Three switch blades are raised together by a cross rod that runs above them, and this part ties one blade to the rod. From the blade's hinge axis, the rod's axis lies 34 mm along the blade and 31 mm above it. The rod is 12 mm thick, and collars of 25 mm diameter close up against both sides of the part. The blade is 4 mm copper, 30 mm wide and centred on the hinge; holes may be made in it above its centre line. Hinge cheeks beside the blade sweep a circle of 18 mm radius around the hinge, in the plane where this part lies. With one blade stuck the rod pulls with 1.2 kN, within 20° of square to the blade. Yearly need: 9,000.

The part carries force but no current, so 3 mm mild steel does the job, zinc plated. It is a flat plate, pierced and blanked in one stroke.

Its round head, 25 mm across, matches the collars and has a 12.2 mm hole for the rod. The tail keeps the same width and ends 35 mm below the rod's axis, so it overlaps the blade by 19 mm. Its near edge stays 21.5 mm from the hinge, 3.5 mm outside the cheeks' sweep.

Two 4 mm rivets, 11 mm apart and 27 mm below the rod, hold it to the blade; one would let it turn. The sideways part of the pull, up to 410 N on a 27 mm arm, puts 1,010 N on each rivet, and the upward part adds 560 N to one of them. With its 205 N share of the sideways pull itself, that is 1.6 kN, or 126 MPa in shear.

CAD program (build123d, mm):

```python
"""Lug, drawn from the rod's axis, with its tail toward -y."""

from build123d import *

STEEL_T = 3
RIVET_HOLE = 4.2
LUG_W = 25
LUG_L = 35
LUG_RIVET_DROP, LUG_RIVET_PITCH = 27, 11
CORE_HOLE = 12.2
DOWN = (Align.CENTER, Align.CENTER, Align.MAX)

with BuildPart() as lug:
    with BuildSketch() as outline:
        Circle(LUG_W / 2)
        Rectangle(LUG_W, LUG_L, align=DOWN[1:])
        fillet(outline.vertices().group_by(Axis.Y)[0], 2)
        Circle(CORE_HOLE / 2, mode=Mode.SUBTRACT)
        with Locations((0, -LUG_RIVET_DROP)), GridLocations(LUG_RIVET_PITCH, 0, 2, 1):
            Circle(RIVET_HOLE / 2, mode=Mode.SUBTRACT)
    extrude(amount=STEEL_T)

result = lug.part
```
